A robot's upper arm has a round service mouth at the shoulder, 170 mm across, through which cables enter the hollow casting. This part closes the mouth. Around it lies a flat land out to 220 mm, with six M5 threads on a 186 mm circle, the first 30° from the arm's cross line. In the centre a bought rubber boot snaps into a round hole of 68 mm; it grips a conduit, in which the cables turn as the joint moves. The place is dusty and dry, and the cover comes off for service. Make 300 a year.

The only loads are the boot's grip and a light pull from the conduit, so a flat disc is enough. I take 2 mm steel sheet, DC01, laser-cut in one pass with all its holes and then painted. No bend or pressing tool is needed.

The disc is 202 mm across. With 5.5 mm holes on the 186 mm circle, that leaves 101 − 95.75 = 5.25 mm of metal outside each hole. Inside, the land also reaches 90.25 − 85 = 5.25 mm from the hole to the mouth, so the sheet is held evenly on both sides of the screws. The edge stays 9 mm inside the end of the flat land.

The 68 mm hole in the middle is a plain cut edge, over which the boot's groove snaps.

The model, in FreeCAD:

```python
"""Shoulder cover."""

import math
import FreeCAD as App
import Part
from FreeCAD import Vector

CLEARANCE = {3: 3.4, 4: 4.5, 5: 5.5, 6: 6.6, 8: 9, 10: 11, 12: 13.5}


def polar(radius, angle):
    return radius * math.cos(math.radians(angle)), radius * math.sin(math.radians(angle))


def circle(count, pcd):
    # a bolt circle; it starts half a step from x
    start = 180 / count
    return [polar(pcd / 2, start + 360 * k / count) for k in range(count)]


MIDDLE = [(0, 0)]
cover = 202
screws = circle(6, 186)
HUB_COVER_T = 2
BOOT_HOLE = 68


def sheet(d, thickness, *holes):
    """A flat piece with round holes: (diameter, spots)."""
    part = Part.makeCylinder(d / 2, thickness)
    tools = [
        Part.makeCylinder(hole_d / 2, thickness + 2, Vector(x, y, -1))
        for hole_d, spots in holes
        for x, y in spots
    ]
    return part.cut(tools)


result = sheet(cover, HUB_COVER_T, (CLEARANCE[5], screws), (BOOT_HOLE, MIDDLE))
Part.show(result)
```
